- Carries a small pilot burner beside a cutting torch, so that its flame lights the torch.
- Datum: torch axis, height of the nozzle's tip.
- Torch barrel: 32 mm, free between 66 and 127 mm above the tip. Above that sits a clamp that reaches 25 mm to each side.
- Burner: 15.8 mm straight tube, parallel to the torch and rising past the clamp. Its lower end bends 38 mm toward the torch, and the flame must leave 22 mm from the torch axis.
- Burner mass 0.19 kg, plus the pull of a thin hose and a lead.
- The burner's height must be adjustable.
- Heat and spatter from the cut below.
- One per machine, 60 a year.

The burner's bend and the flame's place settle the spacing: 38 + 22 = 60 mm between the two axes. At that distance the tube also passes the clamp above with 27 mm to spare.

The bracket is a flat bar with two parallel bores, 32 mm for the torch and 16 mm for the burner, so one set-up makes them parallel. An M6 set screw from each end holds barrel and tube. Loosening one moves the burner alone; loosening the other moves the whole bracket.

The load is tiny: 0.19 kg at 60 mm is 0.11 N m. A 15 mm thickness serves the screws and the grip, and fits the 61 mm of free barrel easily. The outline is 106 × 46 mm, with 7 mm of wall beside the torch and 12 and 10 mm of thread at the ends. 6061-T6 is quick to mill and doesn't rust in the heat and damp of the flame.

The model, in OpenSCAD:

```openscad
/*
Igniter bracket. The torch axis is x = y = 0, and the nozzle's tip lies at z = 508, so the bracket sits 82 to 97 above it.
*/

$fn = 96;

BARREL_D = 32;
IGNITER_X = -60;
IGNITER_Z = [590, 605];
UP = [0, 0, 0];
LEFT = [0, -90, 0];
RIGHT = [0, 90, 0];
eps = 0.01;

function about(size, middle = 0) = [middle - size / 2, middle + size / 2];

// A hole from a face that looks toward way, open at both ends.
module hole(way, point, d, depth) {
    translate(point) rotate(way)
        translate([0, 0, -depth - eps]) cylinder(d = d, h = depth + 2 * eps);
}

module rounded(us, vs, r) {
    offset(r = r)
        translate([us[0] + r, vs[0] + r])
            square([us[1] - us[0] - 2 * r, vs[1] - vs[0] - 2 * r]);
}

module along_z(zs) {
    translate([0, 0, zs[0]]) linear_extrude(height = zs[1] - zs[0]) children();
}

// Bored seat with a lead-in.
module seat(point, d, depth) {
    hole(UP, point, d, depth);
    translate(point) translate([0, 0, -1])
        cylinder(r1 = d / 2 - 0.5, r2 = d / 2 + 0.5 + eps, h = 1 + eps);
}

difference() {
    along_z(IGNITER_Z) rounded([IGNITER_X - 18, 28], about(46), 6);
    seat([0, 0, IGNITER_Z[1]], BARREL_D, 15);
    hole(UP, [IGNITER_X, 0, IGNITER_Z[1]], 16, 15);
    hole(RIGHT, [28, 0, (IGNITER_Z[0] + IGNITER_Z[1]) / 2], 6, 15);
    hole(LEFT, [IGNITER_X - 18, 0, (IGNITER_Z[0] + IGNITER_Z[1]) / 2], 6, 15);
}
```
